Each corner of a three-cornered robot frame holds an upright sleeve in which a wheel module steers. A plate higher up grips the sleeve's top. This part holds it 113 mm lower.

Requirements, measured from the sleeve's axis:
- The sleeve's end is 172 mm across, with a 177.8 mm shoulder that rests on this part.
- Two frame tubes, 76.2 mm wide, pass the sleeve with their undersides in one plane, level with that shoulder. Their inner faces are 133.3 mm from the axis, and they converge outward at 60 degrees.
- The shorter tube runs only from 96 mm inward to 64 mm outward of the point abreast of the axis.
- Sideways load: 40 kN, when one wheel pair takes the whole drive.
- At one corner, two cable clips with M5 screws hang below, at (28, 156) and (−90, 60), x outward.
- Three a year, all alike.

The load lies in the plane of the part, so a flat plate does the job. I cut it by laser from 9.53 mm S235. Beside the hole, 134 mm of plate remains on each side, and 40 kN over that section is only about 16 MPa.

The outline follows the tubes. It passes their outer faces by 8 mm, which leaves a ledge for the weld, and it starts 8 mm before the short tube does. Behind the sleeve it narrows to a tail, still 40 mm wide beyond the hole.

The hole is 172.8 mm, a 0.4 mm gap all round the sleeve's end, so the sleeve drops in and the shoulder sets its height before welding. Both clip threads are in every piece, so that one drawing serves all three corners. The outer edges are broken 0.4 mm, because hands reach under here.

The part in FreeCAD (millimetres):

```python
"""Corner gusset."""

import math
import FreeCAD as App
import Part
from FreeCAD import Vector

CORNER_R = 711  # circle of the steering axes
EDGE_BREAK = 0.4  # chamfer on the cut edges that a hand meets, where a piece is too large to tumble
RIB_T = 9.53
SIDE_OUT, SIDE_LEN, STUB_LEN, STUB_AT = 565, 1360, 160, 600  # outer face of the triangle's sides
LAND = 8  # plate left beside a tube for the weld bead
SLEEVE_END_D, WELD_GAP = 172, 0.4  # its turned ends pass plate and gusset with this gap all round, and its shoulders stand between the two
GUSSET_CLIPS = [(28, 156), (-90, 60)]


def polar(r, angle):
    return r * math.cos(math.radians(angle)), r * math.sin(math.radians(angle))


def turned(point, angle):
    c, s = polar(1, angle)
    return point[0] * c - point[1] * s, point[0] * s + point[1] * c


def outline(points):
    corners = [Vector(x, y, 0) for x, y in points]
    return Part.Face(Part.makePolygon(corners + corners[:1]))


def holes(points, d):
    return [Part.makeCylinder(d / 2, thickness + 2, Vector(x, y, -1)) for x, y in points]


def rims(part):
    """The outlines of a part's lowest and highest face."""
    faces = sorted(part.Faces, key=lambda f: f.CenterOfMass.z)
    return faces[0].OuterWire.Edges + faces[-1].OuterWire.Edges


def break_edges(part, edge):
    """With edge 0 the piece stays as laser or saw leaves it."""
    return part.makeChamfer(edge, rims(part)) if edge else part


edge = EDGE_BREAK
reach = STUB_AT - STUB_LEN / 2 - LAND
tail = (585, -90)
thickness = RIB_T
tapped = GUSSET_CLIPS

outer = SIDE_OUT + LAND
half = [turned((outer, SIDE_LEN / 2 + LAND), -60), turned((outer, reach), -60), tail]
points = [(x - CORNER_R, y) for x, y in [(x, -y) for x, y in half] + half[::-1]]

plate = outline(points).extrude(Vector(0, 0, thickness))
uprights = [e for e in plate.Edges if abs(e.CenterOfMass.z - thickness / 2) < 0.01]
plate = plate.makeFillet(10, uprights)
plate = break_edges(plate, edge)
plate = plate.cut(holes([(0, 0)], SLEEVE_END_D + 2 * WELD_GAP) + holes(tapped, 5))

result = plate
Part.show(result)
```
